- Foot of a free-standing robot arm; it joins the arm's column to a flat concrete shop floor.
- Datum: centre of the top face.
- The column stands there: 80 mm square, with four M10 threads at x = ±20, y = ±20 mm, 24 mm deep from its end face.
- The floor accepts anchors up to M12, set on site.
- The arm can apply 300 N m of tipping and 172 N m of turning about the column's axis.
- Everything above the plate weighs 33 kg with its payload.
- The plate must lie flat on the floor, with nothing standing up to trip over.
- Room: a 900 mm circle. Mass below 45 kg.
- Coolant and chips fall on it.
- 4,000 a year.

The plate has to be flat, wide and heavy, so it is a 780 mm disc of 9.53 mm S235, laser-cut and powder coated. It weighs about 35.7 kg. With the 33 kg above it, it would tip at 68.7 × 9.81 × 0.39 = 263 N m, short of the 300 N m load, so it is anchored.

Four M12 holes lie on a 660 mm circle, countersunk from above so that the heads sit below the surface. Neighbouring holes are 467 mm apart, so tipping asks about 300 / 0.467 / 2 = 320 N of each anchor in the loaded pair. Turning asks 172 / (4 × 0.33) = 130 N of each.

The four column screws come from below. Their countersinks are 5.8 mm deep and keep the heads out of the way of the floor.

The part in CadQuery (millimetres):

```python
"""Floor plate. The origin is the centre of its underside; the brief's datum, the centre of the top face, lies at z = FLOOR_T."""

from math import cos, radians, sin
import cadquery as cq

FLOOR_D, FLOOR_T = 780, 9.53
ANCHOR = 12
ANCHOR_R = 330
COLUMN_GRID = 40
CLEAR = {2: 2.4, 3: 3.4, 4: 4.5, 6: 6.6, 8: 9, 10: 11, 12: 13.5}
SUNK_HEAD = {10: 22.4, 12: 26.9}


def polar(r, angle):
    return r * cos(radians(angle)), r * sin(radians(angle))


def bolt_circle(r, count, start=0):
    return [polar(r, start + 360 * k / count) for k in range(count)]


COLUMN_HOLES = [(x * COLUMN_GRID / 2, y * COLUMN_GRID / 2) for x, y in ((1, 1), (-1, 1), (-1, -1), (1, -1))]
ANCHORS = bolt_circle(ANCHOR_R, 4, 45)

result = (
    cq.Workplane("XY")
    .circle(FLOOR_D / 2)
    .extrude(FLOOR_T)
    .faces("<Z")
    .workplane(origin=(0, 0, 0))
    .pushPoints(COLUMN_HOLES)
    .cskHole(CLEAR[10], SUNK_HEAD[10] + 0.2, 90)
    .faces(">Z")
    .workplane(origin=(0, 0, FLOOR_T))
    .pushPoints(ANCHORS)
    .cskHole(CLEAR[ANCHOR], SUNK_HEAD[ANCHOR] + 0.2, 90)  # ISO 10642 heads
)
```
